The armrest of our swing bench is also part of its suspension. Heights are from the ground with the bench at rest; the rest is measured from the upright plane through the swing axis.

Three M8 bolts cross it sideways:
- low bolt, 388 high and 223 forward: holds the seat part of the side frame;
- front bolt, 562 high and 155 forward: holds the front hanger;
- rear bolt, 575 high and 211 rearward: holds the rear hanger and the back part of the side frame.

The side frame's outer face is 665 mm from the middle of the bench, and the front hanger bears at 690.

The armrest bends most with the full load about straight below the axis. The front hanger then pulls up with 658 N, towards a point 1,361 high in the axis plane, and the side frame pulls down with about 540 N at the low bolt. Allow half as much again. A forearm should rest about 200 mm above the cushion, whose top is near 420. Outdoor use, 40,000 a year.

Three bolts and a place for the forearm can all lie on one bent tube. It rises from the low bolt through the front bolt, turns at an elbow, and runs back to the rear bolt, sloping down about 9 degrees. Its top is near 635 mm just behind the elbow, some 215 above the cushion.

A 25 mm tube fills the space between side frame and hanger, so no spacer is needed at the front. I take S355 with a 1.2 mm wall. With the loads given, the elbow sees about 42 N·m, or 42,000 / 510 = 82 MPa, and 124 with half as much again.

The one bend has a radius of 50 mm, two diameters. It starts 30 mm past the front bolt, so the hole stays in straight tube. Both ends run 18 mm past their bolts, which leaves room for a plug. The 9 mm holes are drilled in a jig after bending, and the tube is powder coated.

The part in FreeCAD (millimetres):

```python
"""Armrest.

z is the height from the ground, and y runs rearward from the upright plane through the swing axis.
x = 0 is the middle of the tube, 677.5 mm from the middle of the bench.
"""

import math

import FreeCAD as App
import Part
from FreeCAD import Vector

X, Z = Vector(1, 0, 0), Vector(0, 0, 1)


def way(angle):
    """A direction in the side view: 0 is to the rear, 90 is up."""
    return Vector(0, math.cos(math.radians(angle)), math.sin(math.radians(angle)))


def at_height(start, direction, z):
    return start + direction * ((z - start.z) / direction.z)


def beyond(point, seen_from, distance):
    return point + (point - seen_from).normalize() * distance


M8_HOLE = 9
BENCH_TUBE = (25, 1.2)
SWING_Z = 1461
# Each side of the bench hangs from the swing axis on a spring; both hangers, the rods below, hook into its lower end at HANG
COIL_R = 16
COIL_PITCH = 8.3
ROOT_R = 12
TUCK = 90
NECK = 5.5
ROOT_ANGLE = math.radians(45 + TUCK)
HOOK_ROOT = X * (COIL_R - ROOT_R) + Vector(math.cos(ROOT_ANGLE), math.sin(ROOT_ANGLE), 0) * (
    ROOT_R * math.sqrt(2)
)  # each end of the coil tucks in, then turns up
HOOK_R, HOOK_TURN = HOOK_ROOT.Length, math.degrees(HOOK_ROOT.getAngle(X))
COILS = 4.5 - HOOK_TURN / 180  # brings both hooks into one plane
HOOK_CENTRE = (COILS / 2 + TUCK / 360) * COIL_PITCH + ROOT_R + NECK  # from the middle of the spring
SPRING_Z = SWING_Z - HOOK_R - HOOK_CENTRE
HANG = Z * (SPRING_Z - HOOK_CENTRE - HOOK_R)
ROD_SPAN, ROD_ANGLES = 814, (-11, 15)  # hook to bolt; front and rear rod, off the plumb line
FRONT_BOLT, REAR_BOLT = (HANG + way(angle - 90) * ROD_SPAN for angle in ROD_ANGLES)
SLOPE, RECLINE, BENCH_BEND, BENCH_END = 9, 20, 50, 18
SEAT_WAY = way(180 - SLOPE)
BACK_WAY = way(90 - RECLINE)
CORNER = at_height(REAR_BOLT, BACK_WAY, 333)
LOW_BOLT = CORNER + SEAT_WAY * 350
ARM_RISE = (FRONT_BOLT - LOW_BOLT).normalize()
ELBOW = at_height(FRONT_BOLT, ARM_RISE, 628)
ARM_PATH = [beyond(LOW_BOLT, ELBOW, BENCH_END), ELBOW, beyond(REAR_BOLT, ELBOW, BENCH_END)]

start, elbow, end = ARM_PATH
diameter, wall = BENCH_TUBE
arm_rest = (end - elbow).normalize()
half_turn = ARM_RISE.getAngle(arm_rest) / 2
setback = BENCH_BEND * math.tan(half_turn)  # from the elbow to each end of the bend

bend_start = elbow - ARM_RISE * setback
bend_middle = elbow + (arm_rest - ARM_RISE).normalize() * (BENCH_BEND / math.cos(half_turn) - BENCH_BEND)
bend_end = elbow + arm_rest * setback
path = Part.Wire(
    [
        Part.makeLine(start, bend_start),
        Part.Arc(bend_start, bend_middle, bend_end).toShape(),
        Part.makeLine(bend_end, end),
    ]
)
outside, bore = (
    path.makePipeShell([Part.Wire(Part.makeCircle(radius, start, ARM_RISE))], True, False)
    for radius in (diameter / 2, diameter / 2 - wall)
)
tube = outside.cut(bore)

# Cross holes through both walls of the tube
holes = [
    Part.makeCylinder(M8_HOLE / 2, 2 * diameter, bolt - X * diameter, X)
    for bolt in (LOW_BOLT, FRONT_BOLT, REAR_BOLT)
]

result = tube.cut(holes)
Part.show(result)
```
